A painting robot's cast base, 380 mm square with 30 mm corner radii, bolts down on the 20 mm steel deck of a welded pedestal, and the deck is no longer flat after welding. Design the piece that goes between them at each of the four M16 bolts, which stand on a 320 mm square about the base's centre, so that the base rests at one height without rocking. Each bolt clamps with about 70 kN, the piece may be at most 10 mm high because locating dowels bridge the gap, nothing should stand out past the base's edge, and 800 are needed a year.

The base needs four small level areas, not one large one. A disc of S235 does this: it welds to the deck, and a cutter can then face all four to one height in one set-up.

The disc is 60 mm across. The bolt sits at the centre of the base's 30 mm corner radius, so a disc of 30 mm radius fills that corner and ends at its edge. A weld bead there would stand out past the edge, so the disc is clamped down and welded only round the half of its rim that faces the base's centre. An 18 mm hole clears the M16 bolt. The remaining ring has π/4 × (60² − 18²) = 2,570 mm², so 70 kN presses on it with 27 MPa, which is low for this steel.

Finished height is 6 mm. The disc is laser-cut from thicker plate, and the facing takes off the surplus together with the welding distortion. A round blank needs no alignment except to its hole.

The part in CadQuery (millimetres):

```python
"""Deck pad."""

import cadquery as cq

CLEAR = {3: 3.4, 4: 4.5, 5: 5.5, 6: 6.6, 8: 9, 10: 11, 12: 13.5, 16: 18}  # ISO 273, medium, except M16, which has 17.5 there
DECK_PAD_D, DECK_PAD_T = 60, 6

result = (
    cq.Workplane("XY")
    .circle(DECK_PAD_D / 2)
    .circle(CLEAR[16] / 2)
    .extrude(DECK_PAD_T)
)
```
